In a contactor's solenoid the plunger is pulled up against a fixed pole, which also stops it. Design that pole. Datum: its underside and the plunger's axis.

- The plunger, 15.9 mm across with a 9 mm pocket in its face, strikes the underside. Holding takes about 0.16 mWb.
- The flux leaves outward into a steel cup of 45 mm bore.
- A return spring, 6.9 mm inside and 8.5 mm outside, pushes on the underside with up to 14 N.
- A plastic hub, 6.3 mm across and 2 mm long, enters from above and guides the plunger's shaft.
- A plastic tower, 8.4 x 3.4 mm, centred at y = -18 mm, passes through and must keep the part from turning.
- It is clamped between flat plastic faces, in dry nitrogen.
- 200,000 a year.

What is asked for is a flat magnetic disc with two openings, so I pierce and blank it from DC01, tumble it and nickel it.

The thickness follows from the flux. It spreads outward through a ring at the plunger's edge, π x 15.9 x 2.5 = 125 mm², which gives 1.3 T at 0.16 mWb. The disc is 44.8 mm across, so only 0.1 mm a side parts it from the cup.

The centre hole is 6.4 mm. It locates the hub with 0.05 mm a side and stays inside the spring's 6.9 mm, so the end coil has a full seat.

For the tower I cut a notch 9 mm wide, open to the rim. A closed hole would leave about 2.1 mm of steel outside it, less than the sheet's thickness, and that strip would distort in the press. The play of 0.3 mm a side allows for the moulded tower's position. The corners at the notch's mouth have a 1.5 mm radius.

The part in build123d (millimetres):

```python
"""Pole plate."""

from build123d import *

FIT = 0.1
KEY_PLAY = 0.3
CUP_OD = 48
CUP_T = 1.5
TOWER_W = 8.4
TOWER_T = 3.4
TOWER_CORNER = 1
PIN_Y = -18
PLATE_T, PLATE_HOLE, PLATE_CORNER = 2.5, 6.4, 1.5
CUP_R = CUP_OD / 2 - CUP_T
PLATE_R = CUP_R - FIT


def tower_bay(margin):
    """The room round the tower, open to the rim."""
    with BuildSketch() as bay:
        with Locations((0, PIN_Y + TOWER_T / 2 + margin)):
            RectangleRounded(TOWER_W + 2 * margin, CUP_R, TOWER_CORNER + margin, align=(Align.CENTER, Align.MAX))
    return bay.sketch


with BuildPart() as plate:
    with BuildSketch() as disc:
        Circle(PLATE_R)
        add(tower_bay(KEY_PLAY), mode=Mode.SUBTRACT)
        fillet(disc.vertices().filter_by(lambda v: v.Y < PIN_Y), PLATE_CORNER)
    extrude(amount=PLATE_T)
    Hole(PLATE_HOLE / 2)

result = plate.part
```
